- Two of these span the feeder bay of a pick-and-place machine and carry the feeder table.
- The side walls' inner faces are 1,060 mm apart; the bar joins them for good.
- Datum: the table's flat underside. The bar carries it from below.
- A tape cutter and its blade guides hang from the bar, against a level face 50 mm under the datum. The cutter's 1.5 mm sheet cover hangs there too, on two screws 540 mm apart.
- The bars lie 170 mm apart. The loaded table weighs about 830 N, with its centre 50 mm in front of the front bar, so that bar carries some 1,100 N, spread over 774 mm.
- Sag at most 0.5 mm, so that feeders keep their height.
- A 2 mm floor plate lies on the bar at each side of the table, fixed 480 mm from mid-span.
- Dry indoor hall.
- 600 a year.

The two faces fix the height at 50 mm, so only the width is mine. I take 30 x 50 mm flat bar in S235, sawn to 1,060 mm and welded between the walls. It needs no other shaping than drilling and tapping.

Even with ends that turn freely, 1,100 N over the middle 774 mm bends it by 0.33 mm. The stress beside a table screw's hole is 185,000 / 9,750 = 19 MPa. Stiffness decides, so a stronger steel would bring nothing.

Four 6.6 mm holes run right through, so the table is screwed on from below and its top stays free for feeders. The cutter and its guides get M6 and M8 threads in the underside, and the cover gets M5. Both bars carry the full hole pattern, though the cutter cylinder and the cover use only one of them. That keeps one part, so front and rear cannot be mixed up at welding. A bar can still go in end for end, and then its holes miss the table's threads: the outer ones lie 163 mm from the left end but 209.5 mm from the right. So the top is marked at its left end when the bar is drilled.

The part in FreeCAD (millimetres):

```python
"""Table bar."""

import FreeCAD as App
import Part
from FreeCAD import Vector

X, Y, Z = Vector(1, 0, 0), Vector(0, 1, 0), Vector(0, 0, 1)
LEFT, RIGHT = -1, 1
BOTH = (LEFT, RIGHT)


def about(middle, size):
    return middle - size / 2, middle + size / 2


def block(xs, ys, zs):
    return Part.makeBox(xs[1] - xs[0], ys[1] - ys[0], zs[1] - zs[0], Vector(xs[0], ys[0], zs[0]))


def rounds(points, way, d, length):
    """Cylinders that start at the points and run along way."""
    return [Part.makeCylinder(d / 2, length, point, way) for point in points]


PITCH = {5: 0.8, 6: 1, 8: 1.25}
CLEARANCE = {6: 6.6}


class Screws:
    """A pattern of like screws: where the heads bear, the way the shanks point, and the thickness they pass."""

    def __init__(self, d, length, grip, way, seats):
        self.d = d
        self.length = length
        self.grip = grip
        self.way = way
        self.seats = [Vector(*seat) for seat in seats]

    def hand(self, side):
        flip = lambda point: Vector(side * point.x, point.y, point.z)
        return Screws(self.d, self.length, self.grip, flip(self.way), [flip(seat) for seat in self.seats])

    def along(self, distance):
        return [seat + self.way * distance for seat in self.seats]

    @property
    def thread_end(self):
        return self.length + 1.5 * PITCH[self.d] + 0.2


def clearance(screws):
    """Clearance holes."""
    return rounds(screws.along(-0.5), screws.way, CLEARANCE[screws.d], screws.grip + 1)


def tapped(screws):
    """Tapped holes: blind with the tap drill's run-on."""
    pitch, end = PITCH[screws.d], screws.thread_end
    threads = rounds(screws.along(screws.grip - 0.5), screws.way, screws.d, end - screws.grip + 0.5)
    return threads + rounds(screws.along(end), screws.way, screws.d - pitch, 1.6 * pitch)


SKIN = 1.5
WALL_X = (530, 555)
SLOTS, SLOT_PITCH, SLOT_X = 60, 12.5, -400
TABLE_Z = (670, 690)


def make_table_bar():
    """Spans the feeder bay under the table, whose underside (the datum) lies at z = 670; the front is toward -Y"""
    bar = block((-WALL_X[0], WALL_X[0]), about(0, 30), (TABLE_Z[0] - 50, TABLE_Z[0]))
    holes = clearance(TABLE_SCREWS)
    holes += tapped(CUTTER_SCREWS)
    holes += tapped(GUIDE_SCREWS)
    holes += tapped(CUTTER_COVER_SCREWS)
    for side in BOTH:
        holes += tapped(BAY_FLOOR_SCREW.hand(side))
    return bar.cut(holes)


BAY_FLOOR_T = 2
BAY_FLOOR_SCREW = Screws(5, 12, BAY_FLOOR_T, -Z, [(480, 0, TABLE_Z[0] + BAY_FLOOR_T)])
TABLE_SCREWS = Screws(6, 60, 50, Z, [(SLOT_X + 8 + k * SLOT_PITCH, 0, TABLE_Z[0] - 50) for k in (2, 21, 38, 57)])
TABLE_MIDDLE = SLOT_X + SLOTS * SLOT_PITCH / 2
CUT_Z = 605
BLADE_Z = (CUT_Z + 0.05, CUT_Z + 4.05)
BLADE_HALF = 410
GUIDE_Z = (sum(BLADE_Z) - TABLE_Z[0] + 50, TABLE_Z[0] - 50)
GUIDE_SCREWS = Screws(8, 40, GUIDE_Z[1] - GUIDE_Z[0], Z, [(x, 0, GUIDE_Z[0]) for x in about(TABLE_MIDDLE, 2 * BLADE_HALF + 22)])
CUTTER_SCREWS = Screws(6, 60, 50, Z, [(TABLE_MIDDLE + x, 0, TABLE_Z[0] - 100) for x in (-15, 15)])
CUTTER_COVER_SCREWS = Screws(5, 12, SKIN, Z, [(x, -4, GUIDE_Z[1] - SKIN) for x in about(TABLE_MIDDLE, 540)])

result = make_table_bar()
Part.show(result)
```
